- Inside a drone's foam wing, a spar sleeve ends. This piece passes its load to two swept spars.
- Datum: X aft from the nose, Z up from the root chord.
- Sleeve: 14 mm outside, at X 506, Z -7, square to the piece; it is pushed through from the side.
- Spars at this station: 6 mm tubes at X 455, Z -13.8 and X 636, Z -10.9, laid in from below. Above each, a 6 × 1 mm carbon strip lies against the upper skin.
- The front spar crosses at 28° from square, the rear at 16°.
- Inner faces of the skins: about 33 mm apart at X 506, 16 mm at X 636. The lower skin has a groove under the sleeve.
- A slot 3.1 mm wide is free for it.
- A servo's lead, three AWG24 wires with a JST PH plug, passes through the piece at X 478, Z 0.
- Load: 98 N up or down at the sleeve, at 3.8 g.
- 600 a year.

Foam alone could crush under 98 N at the end of a 14 mm tube. In 3 mm plywood the bearing stress is 98/(14 × 3) = 2.3 MPa. The sheet also fits the 3.1 mm slot and is laser-cut in one pass.

The sleeve sits 51 mm from the front spar and 130 mm from the rear, so the front one takes 130/181 of the load, about 70 N. The rib runs from 22 mm ahead of the front spar to 16 mm behind the rear, and fills the height between the skins, to which it is glued.

The sleeve runs in a closed eye, 20.6 mm outside with a 14.1 mm hole. The eye dips into the groove in the lower skin, so a full ring of wood remains.

The notches for the tubes are open below and 8.6 mm wide. A 6 mm tube that crosses 3 mm of wood at 28° needs 8.4 mm. The strips get notches 9 mm wide. Two slots between the spars save weight, and the servo's lead passes through the front one, which is 24 × 14 mm.

The model, in CadQuery:

```python
"""Outer sleeve rib, drawn flat: the sketch's x is the brief's X, and its y is the brief's Z.

In the functions, y is the distance from the drone's middle, out along the wing."""

import math
import cadquery as cq

ROOT_LE, ROOT_TE = 250, 695
ROOT_HALF, ROOT_CAMBER, ROOT_FORE = 26.5, 6, 0.35  # reflexed section, 12% thick
EDGE = 3
BODY_Y = 197
BODY_ROWS = [
    (0, 0, 828, 72, 88, 0.55, 0.15, 0),
    (25, 5, 813, 71, 86, 0.55, 0.15, 0),
    (46, 18, 783, 69, 83, 0.57, 0.15, 0),
    (60, 34, 762, 67, 80, 0.6, 0.15, 0),
    (75, 58, 744, 64, 76, 0.63, 0.15, 0),
    (97, 102, 724, 58, 67, 0.7, 0.16, 0),
    (125, 166, 708, 45, 49, 0.82, 0.22, 2),
    (143, 200, 702, 36, 38, 0.9, 0.28, 4),
    (166, 231, 697, 30, 30, 0.97, 0.33, 5.5),
    (185, 246, 695, 27, 27, 1, ROOT_FORE, ROOT_CAMBER),
    (BODY_Y, ROOT_LE, ROOT_TE, ROOT_HALF, ROOT_HALF, 1, ROOT_FORE, ROOT_CAMBER),
]
WALL = 3.6
RIB = 3
BOOM = 20
BOOM_Y = 312
LEG_Y = BOOM_Y + BOOM / 2
WING_Y = LEG_Y + 2 * RIB
SPAR_XS = (352, 506)
SPAR_Z = -7
SLEEVE_D = 14
SLEEVE_HOLE = SLEEVE_D + 0.1
SLEEVE_LENGTHS = (100, 290)  # in the wing
TIP_Y, SWEEP = 1157, 28
TRAILING_EDGE = [(WING_Y, ROOT_TE), (380, 696), (436, 699), (528, 712), (628, 735), (740, 766), (1115, 868), (1170, 883)]
TIP_LE_Z, TIP_TE_Z = -12, -3  # washout
STIFFENERS, STIFFENER_D = (((356, 429.5), (700, 1080)), ((558, 338), (765, 1080))), 6
CAP = (6, 1)
EYE_D, INNER_RIB_ENDS = 20.6, (22, 16)
INNER_RIB_WINDOWS = [[(392, 4, 42, 20), (452, 4, 58, 20), (548, 1.5, 44, 12)], [(478, 1, 24, 14), (570, 0, 76, 12)]]


def blend(rows, at):
    """A row between those of a table, on curves that never overshoot."""
    k = max(i for i in range(len(rows) - 1) if i == 0 or rows[i][0] <= at)
    step = rows[k + 1][0] - rows[k][0]
    t, out = (at - rows[k][0]) / step, []
    for c in range(1, len(rows[0])):
        rates = [(b[c] - a[c]) / (b[0] - a[0]) for a, b in zip(rows, rows[1:])]
        first = rates[0] if rows[0][0] else 0  # level on the centre line
        slopes = [first, *(2 * p * q / (p + q) if p * q > 0 else 0 for p, q in zip(rates, rates[1:])), rates[-1]]
        out.append((1 + 2 * t) * (1 - t) ** 2 * rows[k][c] + t * t * (3 - 2 * t) * rows[k + 1][c]
                   + step * t * (1 - t) * ((1 - t) * slopes[k] - t * slopes[k + 1]))
    return out


def station(y):
    """The section at Y: a row as in BODY_ROWS, then the heights of its leading and trailing edge."""
    y = abs(y)
    if y <= WING_Y:
        return (*blend(BODY_ROWS, min(y, BODY_Y)), 0, 0)
    lead, trail = ROOT_LE + (y - WING_Y) * math.tan(math.radians(SWEEP)), blend(TRAILING_EDGE, y)[0]
    size, out = (trail - lead) / (ROOT_TE - ROOT_LE), (y - WING_Y) / (TIP_Y - WING_Y)
    return lead, trail, ROOT_HALF * size, ROOT_HALF * size, 1, ROOT_FORE, ROOT_CAMBER * size, TIP_LE_Z * out, TIP_TE_Z * out


def fullness(u, tail, fore):
    return math.sqrt(u) * (1 - u) ** tail * (1 - fore * u)


def fullest(tail, fore):
    return max(fullness(k / 100, tail, fore) for k in range(20, 55))


def skin(x, y, side):
    """Height of the upper (side 1) or lower (side -1) skin."""
    lead, trail, high, deep, tail, fore, camber, z_lead, z_trail = station(y)
    u = min(max((x - lead) / (trail - lead), 0), 1)
    half = (high if side > 0 else deep) * fullness(u, tail, fore) / fullest(tail, fore)
    middle = z_lead + (z_trail - z_lead) * u + camber * 10.5 * u * (1 - u) * (0.75 - u)
    return middle + side * (half + u * EDGE / 2)


def lining(x, y, side, wall=WALL):
    """Height of the skin's inner face."""
    slopes = skin(x + 0.5, y, side) - skin(x - 0.5, y, side), skin(x, y + 0.5, side) - skin(x, y - 0.5, side)
    return skin(x, y, side) - side * wall * math.hypot(1, *slopes)


def stiffener_ends(line):
    return [cq.Vector(x, y, skin(x, y, -1) + STIFFENER_D - 1.5) for x, y in line]


def spar_x(line, y):
    (x0, y0), (x1, y1) = line
    return x0 + (x1 - x0) * (y - y0) / (y1 - y0)


def between_curves(upper, lower):
    return (
        cq.Workplane("XY")
        .moveTo(*lower[0])
        .spline(lower[1:], includeCurrent=True)
        .lineTo(*upper[-1])
        .spline(upper[-2::-1], includeCurrent=True)
        .close()
    )


k = 1

y = WING_Y + SLEEVE_LENGTHS[k] - RIB / 2
spars = [spar_x(line, y) for line in STIFFENERS]
front, back = spars[0] - INNER_RIB_ENDS[0], spars[1] + INNER_RIB_ENDS[1]
xs = [front + (back - front) * i / 16 for i in range(17)]
upper, lower = (
    [(x, side * min(side * lining(x, y + s * RIB / 2, side) for s in (1, -1))) for x in xs] for side in (1, -1)
)

rib = between_curves(upper, lower).extrude(RIB)
eye = cq.Workplane("XY", origin=(SPAR_XS[k], SPAR_Z, 0))
rib = rib.union(eye.circle(EYE_D / 2).extrude(RIB))
rib = rib.cut(eye.circle(SLEEVE_HOLE / 2).extrude(RIB))

for x, line in zip(spars, STIFFENERS):
    slope = math.degrees(math.atan2(lining(x + 1, y, 1) - lining(x - 1, y, 1), 2))
    cap = (
        cq.Workplane("XY")
        .rect(CAP[0] + 3, 2 * CAP[1] + 0.6)
        .extrude(RIB)
        .rotate((0, 0, 0), (0, 0, 1), slope)
        .translate((x, lining(x, y, 1), 0))
    )
    root, tip = stiffener_ends(line)
    top = root.z + (tip.z - root.z) * (y - root.y) / (tip.y - root.y) + STIFFENER_D / 2 + 0.05
    notch = (
        cq.Workplane("XY", origin=(x, top - 12 / 2, 0))
        .rect(STIFFENER_D + 2.6, 12)
        .extrude(RIB)
        .edges("|Z")
        .fillet(2.5)
    )
    rib = rib.cut(cap).cut(notch)

for x, z, length, width in INNER_RIB_WINDOWS[k]:
    rib = rib.cut(cq.Workplane("XY", origin=(x, z, 0)).slot2D(length, width).extrude(RIB))

result = rib
```
